Our robotic mower's battery comes out from below. Please design the hatch that closes the bay and carries the pack. Take the middle of the bay as the datum, x along the mower, and the tub's flat underside as z 0.

The bay's opening is 79 mm (x) by 123 mm (y), in a flat face of 96 by 160 mm. The tub has pilot holes for 3.9 mm screws at (±27, ±69.5). A 3 mm foam gasket lies between hatch and tub; squeezed to 2 mm it seals, and pushes back with about 150 N in all. The pack is 74 x 118 x 52 mm, weighs 1.1 kg and has M4 threads in its underside at (0, ±36). Count on 110 N from it in a jolt. The underside sees hose water and wet grass. We need 30,000 a year.

The gasket's push matters more than the pack's weight, because the hatch must stay flat between screws 139 mm apart. A bare 3.2 mm ABS plate, 95 x 158 mm, has a second moment of area of about 260 mm⁴ and would bow by several millimetres. I put a 24 mm high wall round the pack. With its two long sides the section reaches about 16,000 mm⁴, some sixty times stiffer, and the bow falls to around 0.15 mm. The same wall locates the pack and enters the tub's opening with 0.3 mm to spare on each side.

Four 8 mm posts round the screws touch the tub and fix the gasket's gap at 2 mm, however hard the screws are driven. Two 4.5 mm holes take the pack's own screws. They lie inside the gasket's ring, so each screw needs an M4 sealing washer, 9 x 1 mm with a bonded rubber face, under its head to keep water out of the bay. The hatch is injection moulded, with the wall tapered 0.55 degrees and the gate on the front edge.

The part in FreeCAD (millimetres):

```python
"""Battery hatch, placed as in the mower: the middle of the bay is at x -19, y 0, and the tub's underside at z 72."""

import math
import FreeCAD as App
import Part
from FreeCAD import Vector

SIDES = (-1, 1)
DRAFT = 1
CLEAR_4 = 4.4


def tan(degrees):
    return math.tan(math.radians(degrees))


WALL = 3.2
BAY_Z = 72
PACK, PACK_X, PACK_SCREWS = (74, 118, 52), -19, (-36, 36)
HATCH_SCREWS, HATCH_GAP = [(x, s * 69.5) for x in (-46, 8) for s in SIDES], 2


def outline(rect, radius, z=0, inset=0):
    """A closed wire at height z: the rectangle with rounded corners, drawn in by inset."""
    x0, x1, y0, y1 = rect
    r = radius - inset
    centres = [
        (x1 - radius, y1 - radius),
        (x0 + radius, y1 - radius),
        (x0 + radius, y0 + radius),
        (x1 - radius, y0 + radius),
    ]
    arcs = []
    for i, (x, y) in enumerate(centres):
        angles = [math.radians(90 * i + a) for a in (0, 45, 90)]
        arcs.append([Vector(x + r * math.cos(a), y + r * math.sin(a), z) for a in angles])
    edges = []
    for arc, following in zip(arcs, arcs[1:] + arcs[:1]):
        edges.append(Part.Arc(*arc).toShape())
        edges.append(Part.LineSegment(arc[-1], following[0]).toShape())
    return Part.Wire(edges)


def block(rect, radius, z0, z1, inset=0, draft=DRAFT):
    """A drafted prism that narrows from z0 to z1."""
    wires = [outline(rect, radius, z0, inset), outline(rect, radius, z1, inset + abs(z1 - z0) * tan(draft))]
    return Part.makeLoft(wires, True, True)


def post(x, y, d, z0, z1, draft=0.7):
    """A drafted round boss or core pin, d across at z0."""
    base, axis, h = Vector(x, y, z0), Vector(0, 0, math.copysign(1, z1 - z0)), abs(z1 - z0)
    if draft:
        return Part.makeCone(d / 2, d / 2 - h * tan(draft), h, base, axis)
    return Part.makeCylinder(d / 2, h, base, axis)


def bay_opening():
    x, y = (size / 2 + 2.5 for size in PACK[:2])
    return (PACK_X - x, PACK_X + x, -y, y)


HATCH_PLAN = (-66.5, 28.5, -79, 79)
HATCH_POST = 8
CRADLE_H = 24  # the wall round the pack also keeps the hatch flat on its gasket

top = BAY_Z - HATCH_GAP
hatch = block(HATCH_PLAN, 11, top, top - WALL)
posts = [post(x, y, HATCH_POST, top - 1, BAY_Z) for x, y in HATCH_SCREWS]  # these limit the gasket's squeeze
cradle = block(bay_opening(), 5, top - 1, top + CRADLE_H, 0.3, 0.55).cut(
    block(bay_opening(), 7, top + CRADLE_H, top, 2, 0.55)
)
hatch = hatch.multiFuse(posts + [cradle]).removeSplitter()

holes = [post(x, y, CLEAR_4 + 0.1, BAY_Z, top - WALL) for x, y in HATCH_SCREWS]
holes += [post(PACK_X, y, 4.5, top, top - WALL, 0) for y in PACK_SCREWS]
hatch = hatch.cut(holes).removeSplitter()

result = hatch
Part.show(result)
```
